A kerosene lantern keeps its fuel in a seamless pot. This part is the dry wall round the pot, on which the lantern stands. Heights are from the table, radii from the pot's axis.

- The pot is 135 mm across outside. Its underside is 4 mm up, and its flange, 144 mm across, has its lower face at 39.0 mm.
- The wall supports that flange from below, with gaps of 10 mm at most.
- The deck's edge is folded under both. The fold reaches down to 38.1 mm and inward to radius 70.9 mm, and must close without obstruction.
- Nothing may touch the pot's side.
- Load: the full lantern, 14 N, standing on tables and rough ground.
- Rain and spilt kerosene; no raw edge may touch the table.
- 50,000 a year.

The wall never holds fuel, so it needs no tight seam. I roll it from 0.46 mm DC01 steel, tinned and painted, which is cheaper than drawing a second cup.

It is 141 mm across. The ends overlap by 18 degrees, about 22 mm, with holes for an M3 screw low down and a 2 mm rivet above. The 2.5 mm between wall and pot takes the screw's 2 mm head.

The outer end steps out by one thickness over 6 degrees, so the inside stays round. It runs from 0.7 to 37.8 mm up, without hem or flange, so these get no extra layers and have a 7 mm gap.

At the top a flange turns out to 144 mm and lies under the pot's. At the foot the edge is turned inward as a 3 mm hem, which gives a smooth, doubled edge to stand on. A shallow waist, about 0.9 mm deep, stiffens the thin wall against going oval.

The model, in FreeCAD:

```python
"""Tank wall. A dry jacket round the pot. The outer end steps over the inner one, and is notched to clear hem and seam."""

from math import atan2, cos, degrees, radians, sin, tan

import FreeCAD as App
import Part
from FreeCAD import Vector

SHEET = 0.46
GAP = 0.03  # left for solder
WALL_R, WALL_H, WALL_RIM_R = 70.5, 39.5, 72
WAIST_Z, WAIST_W, WAIST_DEPTH = 14.5, 8, 1.2
LAP = 18
JOGGLE = 6
LAP_H = 37.8
SCREW_Z = 7
RIVET_Z = 32
SCREW_D = 3
RIVET_D = 2
FOOT_HEM, FOOT_FOLD = 3, 1.5 * SHEET  # the wall stands on a hem that is turned inward
WAIST_BEND, RIM_BEND = 6, 0.4


def bend(x, z, radius, start, end):
    """A straight up to an arc round (x, z), and the arc itself, between two angles."""
    first, middle, last = [
        (x + radius * cos(radians(a)), z + radius * sin(radians(a)))
        for a in (start, (start + end) / 2, end)
    ]
    return [[first], [middle, last]]


def section(angle, r=WALL_R, notched=False):
    """The section of the sheet, from the hem over the waist to the flange that lies in the deck's seam."""
    slope = degrees(atan2(WAIST_DEPTH, WAIST_W / 2))
    rise = WAIST_W / 2 + WAIST_BEND * tan(radians(slope / 2))
    crest = r - WAIST_DEPTH + WAIST_BEND / cos(radians(slope))

    # centre, radius of the outside, radius of the inside, first and last angle
    bends = [
        (r - WAIST_BEND, WAIST_Z - rise, WAIST_BEND, WAIST_BEND - SHEET, 0, slope),
        (crest, WAIST_Z, WAIST_BEND, WAIST_BEND + SHEET, 180 + slope, 180 - slope),
        (r - WAIST_BEND, WAIST_Z + rise, WAIST_BEND, WAIST_BEND - SHEET, -slope, 0),
    ]
    if notched:
        foot = [(r, FOOT_FOLD), (r - SHEET, FOOT_FOLD)]
        top = [(r, LAP_H), (r - SHEET, LAP_H)]
    else:
        seam_z = WALL_H - 2 * SHEET
        hem_r = r - 2 * FOOT_FOLD
        foot = [(hem_r, FOOT_HEM), (hem_r + SHEET, FOOT_HEM)]
        top = [(WALL_RIM_R, seam_z), (WALL_RIM_R, seam_z + SHEET)]
        hem = (r - FOOT_FOLD, FOOT_FOLD, FOOT_FOLD, FOOT_FOLD - SHEET, 180, 360)
        rim = (r + RIM_BEND, seam_z - RIM_BEND, RIM_BEND, RIM_BEND + SHEET, 180, 90)
        bends = [hem] + bends + [rim]

    outline = []
    for x, z, outside, inside, start, end in bends:
        outline += bend(x, z, outside, start, end)
    outline += [[top[0]], [top[1]]]
    for x, z, outside, inside, start, end in reversed(bends):
        outline += bend(x, z, inside, end, start)
    outline += [[foot[1]], [foot[0]]]

    a = radians(angle)
    edges = []
    last = foot[0]
    for step in outline:
        points = [Vector(x * cos(a), x * sin(a), z) for x, z in [last] + step]
        curve = Part.Arc(*points) if len(points) == 3 else Part.LineSegment(*points)
        edges.append(curve.toShape())
        last = step[-1]
    return Part.Wire(edges)


LAP_R = WALL_R + SHEET + GAP
ORIGIN, UP = Vector(0, 0, 0), Vector(0, 0, 1)

wall = Part.Face(section(LAP + JOGGLE)).revolve(ORIGIN, UP, 360 - JOGGLE - 0.05)
joggle = Part.makeLoft(
    [section(LAP, LAP_R, True), section(LAP + JOGGLE, WALL_R, True)], True, True
)
lap = Part.Face(section(0, LAP_R, True)).revolve(ORIGIN, UP, LAP)

# screw and rivet holes through both layers, in the middle of the lap
middle = radians(LAP / 2)
outward = Vector(cos(middle), sin(middle), 0)
seam_holes = [
    Part.makeCylinder((d + 0.2) / 2, 6, outward * (WALL_R - 3) + Vector(0, 0, z), outward)
    for d, z in ((SCREW_D, SCREW_Z), (RIVET_D, RIVET_Z))
]

result = wall.fuse([joggle, lap]).cut(seam_holes).removeSplitter()
Part.show(result)
```
